A motor is clamped on an aluminium plate by four M5 screws in short slots, and slides 3 mm to tighten a belt. Each screw needs a nut on the far side, where no spanner can reach.
- Each nut lies in a pocket 13.4 mm wide, 12.4 mm long in the sliding direction and 5.2 mm deep, with 3 mm corner radii.
- The slot in the pocket's floor is 5.5 mm wide and 8.5 long. The screw's end reaches 5.2 to 10.2 mm past that floor.
- The nut follows the screw over the full 3 mm, must not turn as the screw is tightened, and may not stand out of the pocket.
- Clamping force: at least 1 kN a screw.
- Dry, indoors, tightened again at every belt change.
- 1,000 a year.

The pocket does the spanner's work, so the nut is a small block rather than a hexagon. At 13 x 9 mm it has 0.4 mm of play across and 3.4 mm along, which covers the 3 mm slide. If the screw drags it round, it jams between the pocket's sides after about 10 degrees. Its corners overlap the pocket's width by only 0.2 mm, so that grip is to be tested.

It is 5 mm thick: one screw diameter of thread, and still 0.2 mm below the surface. Mild steel keeps its thread through repeated tightening better than the plate's aluminium would. The 13 mm width spans the slot with 3.75 mm bearing on each side.

The outline is laser cut from 5 mm plate, with 3 mm corners to match the pocket. The hole is drilled and tapped in a jig, countersunk lightly where the screw enters, and the nut is tumbled and blackened.

The model, in build123d:

```python
"""Slot nut. Takes a motor screw; its top bears on its pocket's floor"""

from build123d import *

THREAD_MOUTH = 0.2
POCKET_ROUND = 3
MOTOR_THREAD = 5
SLOT_NUT_W = 13
SLOT_NUT_L = 9
SLOT_NUT_T = 5


def front(z):
    """A plane at height z that looks up, the way the nut's bearing face does."""
    return Plane.XY.offset(z)


def slot_nut_outline():
    with BuildSketch() as sketch:
        RectangleRounded(SLOT_NUT_W, SLOT_NUT_L, POCKET_ROUND)
    return sketch.sketch


with BuildPart() as nut:
    extrude(slot_nut_outline(), SLOT_NUT_T)
    with Locations(front(SLOT_NUT_T)):
        CounterSinkHole(MOTOR_THREAD / 2, MOTOR_THREAD / 2 + THREAD_MOUTH, SLOT_NUT_T, 90)

result = nut.part
```
